Cell door for a children's handset. Small children must not reach the cells, and the screws must stay with the door when it is off (IEC 62115).

Datum: centre of the outer face; x along the cells, z inward.

1. Recess: 76.9 x 33.1 mm with 2.15 mm corners, 1.4 mm deep. The door lies flush. The cells' bay opens in the middle of the recess, 55.6 x 29.8 mm. At each end a notch, 8 mm wide, leaves 0.8 mm beside the door for a fingernail and the gate's mark.
2. Two screws at x = ±33.4, in round pockets 7.5 mm across and 3.4 mm deep. Each has a 2.3 mm thread, a neck 1.6 mm across and 3.2 mm long, and a head 4.4 mm across and 1.9 mm high. No head may stand out.
3. Two AA cells, 13.5 to 14.5 mm across, with axes 7.4 mm either side of the middle at z = 9.4. They must not rattle. A contact spring presses each one endways.
4. Indoor use and drops from a child's hand.
5. 100,000 a year.

A flat panel, 76.6 x 32.8 x 1.4 mm, fills the recess with 0.15 mm all round. The rest deals with screws and cells.

The heads are taller than the panel is thick. So a cup, 7.2 mm across, sinks each one by 2 mm into the shell's pocket, with 1.4 mm of floor under the head.

The hole in that floor is 1.9 mm. The 2.3 mm thread cuts its way through once; then the 1.6 mm neck lies loose in the hole and the thread cannot fall back. This needs no clip or washer.

The largest cells reach down to z = 2.15. Two cross ribs, 0.8 mm high, stand about 13 mm either side of the middle and reach z = 2.2, so they just touch such cells and stop their rattle. The slimmest cells lie 0.45 mm clear of the ribs, and there the contact spring does it: even 2 N, with friction of 0.2 at both ends, holds 0.8 N, and a cell weighs 0.23 N. The ribs also stiffen the panel across.

ABS takes the thread's cut without splitting and survives drops. Every feature faces in or out, so a plain two-part mould makes it.

The part in FreeCAD (millimetres):

```python
"""Remote door. The middle of its outer face, the brief's datum, lies at y = 0.5 here."""

import math
import FreeCAD as App
import Part
from FreeCAD import Vector

RIB_DRAFT = 0.7
LEAD_IN = 0.3  # the chamfer on bores
WELL = 5.2
CAPTIVE_HOLE = 1.9
DOOR_THICK = 1.4
BAY = (-27.8, 27.8, -14.4, 15.4)
BAY_SCREWS = ((-33.4, 0.5), (33.4, 0.5))
DOOR_SCREW_SUNK, DOOR_CUP = 2, 7.2
DOOR_REACH = 10.5


def slope(height, draft):
    return abs(height) * math.tan(math.radians(draft))


def post(p, z0, z1, d, draft=RIB_DRAFT):
    """A boss, pin or hole along Z: d across at z1, and wider toward z0 by the draft."""
    return Part.makeCone(d / 2 + slope(z1 - z0, draft), d / 2, z1 - z0, Vector(*p, z0))


def bore(p, mouth, end, d):
    """A hole with a chamfered mouth, d across at its end."""
    lead_in = Part.makeCone(d / 2 + LEAD_IN, d / 2, LEAD_IN, Vector(*p, mouth))
    return lead_in.fuse(Part.makeCylinder(d / 2, end - mouth - LEAD_IN, Vector(*p, mouth + LEAD_IN)))


def box(x0, x1, y0, y1, z0, z1):
    return Part.makeBox(x1 - x0, y1 - y0, z1 - z0, Vector(x0, y0, z0))


def rounded_box(x0, x1, y0, y1, z0, z1, r):
    block = box(x0, x1, y0, y1, z0, z1)
    uprights = [e for e in block.Edges if abs(e.CenterOfMass.z - (z0 + z1) / 2) < 1e-6]
    return block.makeFillet(r, uprights)


door = rounded_box(BAY[0] - DOOR_REACH, BAY[1] + DOOR_REACH, BAY[2] - 1.5, BAY[3] + 1.5, 0, DOOR_THICK, 2)
ribs = [box(x, x + 1.2, BAY[2] + 1, BAY[3] - 1, DOOR_THICK, DOOR_THICK + 0.8) for x in (-14, 12)]  # ribs under the cells
cups = [post(p, 1, DOOR_SCREW_SUNK + DOOR_THICK, DOOR_CUP) for p in BAY_SCREWS]
door = door.multiFuse(ribs + cups).removeSplitter()
for p in BAY_SCREWS:
    door = door.cut(post(p, -1, DOOR_SCREW_SUNK, WELL - 0.4))
    door = door.cut(bore(p, DOOR_SCREW_SUNK, 5, CAPTIVE_HOLE))

result = door
Part.show(result)
```
